A 165 W server processor has to be cooled by air blown along the board, and this piece sits on its lid with thermal paste. The socket offers four M3 threads, 99 mm apart along the air and 56 mm across it, level with the lid, on a sprung plate that pulls the sink down; the server's cover is 71 mm above the lid, but the board slides in from the front with the sink on it, through an opening that ends 64 mm above the lid; memory modules start 40 mm either side of the centre line, and about 115 mm is free along the air. Air arrives at up to 35 °C and some 5 m/s between whatever surfaces it meets, and 2,000 are needed a year.

Height is the resource here, so I fill it with fins: 39 of them, 56 mm high, 88 mm long and 0.5 mm thick at 2 mm pitch, on a 6 mm base. The sink is 62 mm high, which passes the front opening with 2 mm to spare, and 76.5 mm wide, inside the memory on both sides.

The fins give 0.384 m² of surface. With about 65 W/m²K in 1.5 mm gaps and a fin efficiency near 0.48, that carries 12 W/K, so 165 W needs some 14 K above the air between the fins. This is to be tested.

Gaps 37 times as deep as they are wide can't be extruded. I saw a stepped bar of 6063-T6 and skive the fins out of its thick middle, so they are one piece with the base. The 4 mm ears at both ends stay free of fins. They are drilled 3.4 mm for the screws, whose heads a driver reaches from above.

The model, in CadQuery:

```python
"""Processor sink. Sits on paste; no layer is drawn."""

import cadquery as cq

CLEAR = 3.4
SINK_L, SINK_W, SINK_BASE, SINK_EAR, FIN_L, FIN_H, FIN_T, FIN_PITCH, FINS = 108, 76.5, 6, 4, 88, 56, 0.5, 2, 39
SINK_HOLES = [(x, y) for x in (-49.5, 49.5) for y in (-28, 28)]

base = cq.Workplane("XY").box(FIN_L, SINK_W, SINK_BASE, centered=(True, True, False))
fins = (
    cq.Workplane("XY")
    .workplane(offset=SINK_BASE)
    .rarray(1, FIN_PITCH, 1, FINS)
    .rect(FIN_L, FIN_T)
    .extrude(FIN_H)
)
holes = cq.Workplane("XY").pushPoints(SINK_HOLES).circle(CLEAR / 2).extrude(SINK_EAR)

sink = (
    cq.Workplane("XY")
    .box(SINK_L, SINK_W, SINK_EAR, centered=(True, True, False))
    .union(base)
    .union(fins)
    .cut(holes)
)

result = sink
```
